A toy robot glides on one driven wheel in each foot. Small idle rollers at toe and heel stop it from tipping. Design one roller for all four places.

Datum: the floor.
- It runs on a fixed steel pin, 2 mm across and 20 long. The pin's axis is 4 mm high at the toe, where the roller touches the floor, and 4.8 mm at the heel, where it must hang 0.8 mm clear.
- Its pocket in the sole is 9 mm long and 14.6 mm wide.
- A toe roller carries about 0.5 N all the time, at 0.14 m/s. Any roller may take a hard knock in a fall.
- When the robot turns on the spot, the toe is dragged sideways across the floor. It must not grip or mark.
- Hard floors with hair and dust; no oil.
- 400,000 a year.

Dry running on steel and sliding sideways over the floor both ask for a slippery, hard-wearing plastic, so the roller is acetal. It runs straight on the pin, without a bush.

The pin's heights fix the diameter at 8 mm. The width is 14 mm, which leaves 0.3 mm at each side of the pocket and spreads a knock over a long bore. The bore is 2.16 mm: 0.16 mm of play keeps it free when some dust gets in.

The roller is slightly barrel-shaped, 0.12 mm lower in radius at the ends than in the middle. It touches the floor near its centre even if the foot leans a little, and no sharp end digs in when the toe is dragged round. The ends are rounded by 0.6 mm for the same reason.

The crown also suits the injection mould: the two halves part at the largest diameter, and each side has its draft. But the parting line then runs just where the roller touches the floor, and flash there would scratch when the toe is dragged round. So none is allowed that a fingernail can feel, and the model below states this limit; tumbling takes off what a worn mould leaves. The roller is symmetric, so it goes in either way round.

The model, in FreeCAD:

```python
"""Roller. The origin is its middle, and its axis is z. In the foot the axis lies level, 4 mm above the floor at the toe and 4.8 mm at the heel."""

import FreeCAD as App
import Part
from FreeCAD import Vector

ROLLER_D = 8
ROLLER_W = 14
SHAFT_D = 2

r, bore, half = ROLLER_D / 2, SHAFT_D / 2 + 0.08, ROLLER_W / 2
# The mould parts at the largest diameter, which touches the floor: no flash there that a fingernail can feel
roller = Part.makeCone(r - 0.12, r, half, Vector(0, 0, -half)).fuse(Part.makeCone(r, r - 0.12, half))
roller = roller.cut(Part.makeCylinder(bore, ROLLER_W + 2, Vector(0, 0, -half - 1)))
rims = [e for e in roller.Edges if isinstance(e.Curve, Part.Circle) and abs(e.Curve.Radius - (r - 0.12)) < 1e-4]
roller = roller.makeFillet(0.6, rims)

result = roller
Part.show(result)
```
